- Lines the corner pocket of a pool table, stops the ball and sends it down.
- Ball 57.15 mm, up to 170 g, arriving at 4 m/s; it must not come back out.
- Datum: pocket centre at the top of the wooden rails. The bed surface is 43 mm below.
- Hole in the wood: radius 56.5 for the top 3 mm, then widening at 35 degrees to radius 70 at 22 mm down, and straight from there. Its top edge runs 217 degrees round, from cushion to cushion.
- The bed, 43 to 85 mm down, is cut away at the back of the pocket: 155 degrees are free at radius 70.
- The raw edge of this hole must be covered.
- A catching cup hangs below: rim 85 mm down, 141 mm across inside. The ball must not catch on that rim.
- The side toward the table stays open for the ball.
- Slid in by hand from the open side.
- Black, hard-wearing.
- 1,200 a year.

A ball rolling in has its centre 14 mm below the rail top, where the wood leans inward. The liner keeps that 35 degree lean on its inside. It touches the ball above its middle and pushes it down instead of back.

EPDM rubber absorbs part of the blow and bends enough to slide into the undercut. At 1,200 a year a mould is worthwhile. The wall is 4 mm, measured level.

The liner wraps the whole 217 degrees of the cut's top edge. Its wings end 1 mm above the bed. A tail 150 degrees wide goes on down to 95 mm, so it overlaps the cup by 10 mm and carries the ball past the rim.

On top, a lip 3 mm thick reaches out to radius 75 and hides 18.5 mm of wood round the cut. A bead on it stands about 17 mm high at the back and runs out toward the tips.

Lip and wings run on to the backs of the two cushions, which lie 25 mm outward of the pocket centre. A plain 210 degree sector would leave almost 4 mm of the cut's top edge bare at each end, because the edge runs 217 degrees round.

CAD program (FreeCAD, mm):

```python
"""Corner pocket."""

import FreeCAD as App
import Part
from FreeCAD import Vector
from math import cos, radians, sin, tan

EASE = 2  # radius of the eased edges
CLOTH = 1
RAIL_T = 43
POCKET_R = 56.5
HOOD_LEAN, HOOD_LAND, HOOD_R = 35, 3, 70  # wood and liner lean over the ball all round and turn it down
HOOD_H = HOOD_LAND + (HOOD_R - POCKET_R) / tan(radians(HOOD_LEAN))
LINER_WALL = 4
TAIL_DEPTH = 95
CORNER_TAIL = 150
LIP_R, LIP_T, LIP_TIP_R = 75, 3, 10
BEAD_R, BEAD_W, BEAD_H, BEAD_TILT = 59, 22, 17, 12
WING_END = 25  # the backs of the two cushions, outward of the pocket's centre


def hood(inset=0):
    """A pocket's undercut in the wood, or with the wall as inset the liner's inside; z = 0 is the top of the rails."""
    r = HOOD_R - inset
    if inset:
        rise = HOOD_H + BEAD_H
        top = [(-(r - rise * tan(radians(HOOD_LEAN))), BEAD_H), (0, BEAD_H)]
    else:
        top = [(-POCKET_R, -HOOD_LAND), (-POCKET_R, 0), (0, 0)]
    points = [(0, -TAIL_DEPTH), (-r, -TAIL_DEPTH), (-r, -HOOD_H)] + top + [(0, -TAIL_DEPTH)]
    profile = Part.Face(Part.makePolygon([Vector(0, y, z) for y, z in points]))
    return profile.revolve(Vector(0, 0, 0), Vector(0, 0, 1), 360)


def mouth(wrap, z=0):
    """The sector toward the table that a liner with that wrap leaves open."""
    reach, half = 2 * LIP_R, radians(wrap / 2)
    points = [
        (0, 0),
        (-reach * sin(half), reach * cos(half)),
        (-reach, -reach),
        (reach, -reach),
        (reach * sin(half), reach * cos(half)),
        (0, 0),
    ]
    return Part.Face(Part.makePolygon([Vector(x, y, z) for x, y in points]))


apex = WING_END / cos(radians(45))  # where the planes of the cushions' backs meet
tail = CORNER_TAIL

# leans, so that it is highest at the back and runs out toward the tips
ellipse = Part.Ellipse(Vector(0, -BEAD_R, BEAD_H), Vector(0, -BEAD_R + BEAD_W / 2, 0), Vector(0, -BEAD_R, 0))
half_w, floor = BEAD_W / 2 * cos(radians(30)), -BEAD_H * sin(radians(30))
bead = Part.Face(Part.Wire([
    Part.ArcOfEllipse(ellipse, radians(-120), 0).toShape(),
    Part.ArcOfEllipse(ellipse, 0, radians(120)).toShape(),
    Part.makeLine(Vector(0, -BEAD_R + half_w, floor), Vector(0, -BEAD_R - half_w, floor)),  # the flat underside stays below the crest
])).revolve(Vector(0, 0, 0), Vector(0, 0, 1), 360)
bead.rotate(Vector(0, 0, 0), Vector(1, 0, 0), BEAD_TILT)
bead.translate(Vector(0, 0, -BEAD_R * sin(radians(BEAD_TILT))))
crest = bead.common(Part.makeBox(2 * LIP_R, 2 * LIP_R, 2 * BEAD_H, Vector(-LIP_R, -LIP_R, LIP_T / 2)))

along = (LIP_R**2 - WING_END**2) ** 0.5  # from the pocket's centre to the lip's tips, along the cushions
tip_x, tip_y = (WING_END + along) * cos(radians(45)), (WING_END - along) * cos(radians(45))
right, left = Vector(tip_x, tip_y, 0), Vector(-tip_x, tip_y, 0)
lip = Part.Face(Part.Wire([
    Part.makeLine(Vector(0, apex, 0), right),
    Part.Arc(right, Vector(0, LIP_R, 0), left).toShape(),
    Part.makeLine(left, Vector(0, apex, 0)),
])).extrude(Vector(0, 0, LIP_T))
lip = lip.makeFillet(LIP_TIP_R, [e for e in lip.Edges if e.BoundBox.YMax < 0])
lip = lip.makeFillet(EASE, [e for e in lip.Edges if e.BoundBox.ZMin > LIP_T / 2])
lip = lip.fuse(crest)

backs = mouth(270, -TAIL_DEPTH).extrude(Vector(0, 0, 2 * TAIL_DEPTH))
backs.translate(Vector(0, apex, 0))

liner = hood().fuse(lip).cut(hood(LINER_WALL))
liner = liner.cut(backs)  # lip and wings end at the cushions' backs
liner = liner.cut(mouth(tail, CLOTH - RAIL_T).extrude(Vector(0, 0, -TAIL_DEPTH)))  # the wings end above the bed

result = liner.removeSplitter()
Part.show(result)
```
